Where a drone's arm folds, its motor leads cross from one aluminium hinge half to the other. In each half they go through a plain 19 mm hole in an 11 mm thick wall, whose edges would cut the insulation in time. In the outer half the slot in which the other half's lug turns cuts into the hole's side, and leaves a gap there 9 mm wide and 7.6 mm deep from the joint's face. Please line that hole. The bundle is braided, 9 mm across, and slides up to 40 mm lengthwise and bends sideways each time the arm folds through 135°. During assembly and repair the leads' plug has to go through as well; it needs a round opening of 16.7 mm. The liner must not stand out on the joint's face, where the halves meet metal to metal. Expect water and dust. Two per joint and four joints: 1,600 a year.

The hole is 19 mm and the plug needs 16.7, so little more than 1 mm of wall is available. I make the bore 17 mm and the outside 18.9 mm, which leaves 0.05 mm all round for adhesive and a wall of 0.95 mm. Where the slot opens the outer half's hole, the liner bridges the gap by itself; no adhesive goes there, as it would creep to the lug.

The material is nylon 6: it is tough at this thickness and the braid slides on it easily. It is turned from rod and parted off, so there is no mould to pay for.

The leads bend at the mouths, so both are flared by 0.3 mm a side over 0.6 mm, and tumbling then rounds the edges. With both ends alike, the liner can't go in the wrong way round. It is 10.7 mm long in the 11 mm wall. Set flush at the tube side, it stops 0.3 mm short of the joint's face and never holds the halves apart.

That leaves the hole's own sharp edge bare at the joint's face, 0.3 mm beyond the liner's lip and 0.7 mm outside it. Leads touch it only if they lean more than 67°, and when a folded arm pulls them tight round the hinge's lug they lean about 57°. That is why the flare is so small: at 0.6 mm a side the lip would lie only 0.4 mm inside the edge, and the leads would touch it from 53° on.

CAD program (FreeCAD, mm):

```python
"""Lead liner. Both mouths are flared, and tumbled round."""

import FreeCAD as App
import Part
from FreeCAD import Vector

TUBE_START = 11
WIRE_BORE_D = 19
LINER_D, LINER_BORE, LINER_L, LINER_EDGE = WIRE_BORE_D - 0.1, 17, TUBE_START - 0.3, 0.3  # lines the bore of each half for the leads, and lets an XT60 plug through; a wider flare would let the leads touch the bore's bare edge


def half_section(points):
    """The half section of a round piece, from (radius, place) points."""
    corners = [Vector(r, 0, a) for r, a in points]
    return Part.Face(Part.makePolygon(corners + corners[:1]))


LINER_IN = [(LINER_BORE / 2 + LINER_EDGE, 0), (LINER_BORE / 2, 2 * LINER_EDGE), (LINER_BORE / 2, LINER_L - 2 * LINER_EDGE), (LINER_BORE / 2 + LINER_EDGE, LINER_L)]

liner = half_section([(LINER_D / 2, 0), (LINER_D / 2, LINER_L), *LINER_IN[::-1]]).revolve(Vector(0, 0, 0), Vector(0, 0, 1), 360)

result = liner
Part.show(result)
```
